A servo measures its angle with a potentiometer under the output gear. This sleeve makes the potentiometer's shaft turn with the gear. Any lost motion between them makes the servo hunt, so there must be none when the drive reverses.

Take z = 0 at the gear's underside, in mm. The brass gear has a round seat, 2.8 across and 2.6 deep, with its mouth at z = 0. The shaft comes up from below after the sleeve is in place. It is steel, 1.2 across, and its tip reaches z 2.6. A flat, 0.4 from the axis, runs from z 0.9 to the tip.

The sleeve also centres the gear on the shaft. The push-on force should stay near 20 N. A collar on the shaft passes it through the potentiometer's bush and nut into the case, so the sensor inside does not carry it. Temperatures run from -10 to +50 C; 100,000 a year.

No play on either side means a press fit on both, and a soft one, so the sleeve is moulded in acetal.

Outside it is 2.89 across, 0.09 over the seat. Seven flutes, 0.15 deep, and the keyway in the place of an eighth leave narrow lands that crush, so moulding scatter does not turn into a hard press. The upper edge is chamfered 0.3 to enter the gear.

The bore is 1.23 as moulded, and the press closes its 0.03 of play on the shaft. The moulded flat lies 0.37 from the axis, 0.03 tight on the shaft's flat, and that removes the lost motion.

The order of contact matters on a blind push. The round bore centres the shaft first. Only from z 1.05 does a 45-degree ramp bring in the flat, which then grips over the last 1.3. The force is to be tested.

A keyway, 0.8 wide, runs down the flat's side. It shows the press which way the flat faces, and its floor, 1.0 from the axis, takes the gate clear of the seat.

CAD program (CadQuery, mm):

```python
"""Sensor coupler. The shaft is centred by the round part of the bore before it meets the ramp of the flat, which lies toward +Y."""

import cadquery as cq

LEAD_IN, FINE_LEAD_IN = 0.3, 0.1  # at the sleeve's outer edge; the fine one, doubled, at the bore's mouth
CRUSH_R = 0.5
CRUSH_GRIP = 0.09
END_PLAY = 0.15
COUPLER_D, COUPLER_L = 2.8, 2.6  # its seat
FLUTES, FLUTE_DEPTH = 8, 0.15  # the lands between them crush in the seat
COUPLER_BORE_PLAY, COUPLER_FLAT_GRIP = 0.03, 0.03  # the press into the gear closes the bore's play
KEYWAY_W, KEYWAY_FLOOR = 0.8, 1.0  # takes the gate, and clocks it in the press; the floor is measured from the axis
POT_SHAFT_D = 1.2
POT_FLAT, POT_FLAT_L = 0.4, 1.7  # measured from the axis, and from the tip

bore, flat, ramp = (POT_SHAFT_D + COUPLER_BORE_PLAY) / 2, POT_FLAT - COUPLER_FLAT_GRIP, COUPLER_L - POT_FLAT_L + END_PLAY

coupler = (
    cq.Workplane("XY")
    .circle((COUPLER_D + CRUSH_GRIP) / 2)
    .extrude(COUPLER_L)
    .faces(">Z")
    .edges()
    .chamfer(LEAD_IN)
)
flutes = (
    cq.Workplane("XY")
    .polarArray((COUPLER_D + CRUSH_GRIP) / 2 - FLUTE_DEPTH + CRUSH_R, 0, 360, FLUTES)
    .circle(CRUSH_R)
    .extrude(COUPLER_L)
)
coupler = (
    coupler.cut(flutes)
    .faces("<Z")
    .workplane(origin=(0, 0, 0))
    .cskHole(2 * bore, 2 * (bore + 2 * FINE_LEAD_IN), 90)
)
shaft_flat = (
    cq.Workplane("YZ")
    .polyline([
        (bore + FINE_LEAD_IN, ramp - FINE_LEAD_IN),
        (flat, ramp + bore - flat),
        (flat, COUPLER_L),
        (bore + FINE_LEAD_IN, COUPLER_L),
    ])
    .close()
    .extrude(bore, both=True)
)
keyway = (
    cq.Workplane("XY", origin=(0, KEYWAY_FLOOR, 0))
    .box(KEYWAY_W, COUPLER_D, COUPLER_L, centered=(True, False, False))
)

result = coupler.union(shaft_flat).cut(keyway)
```
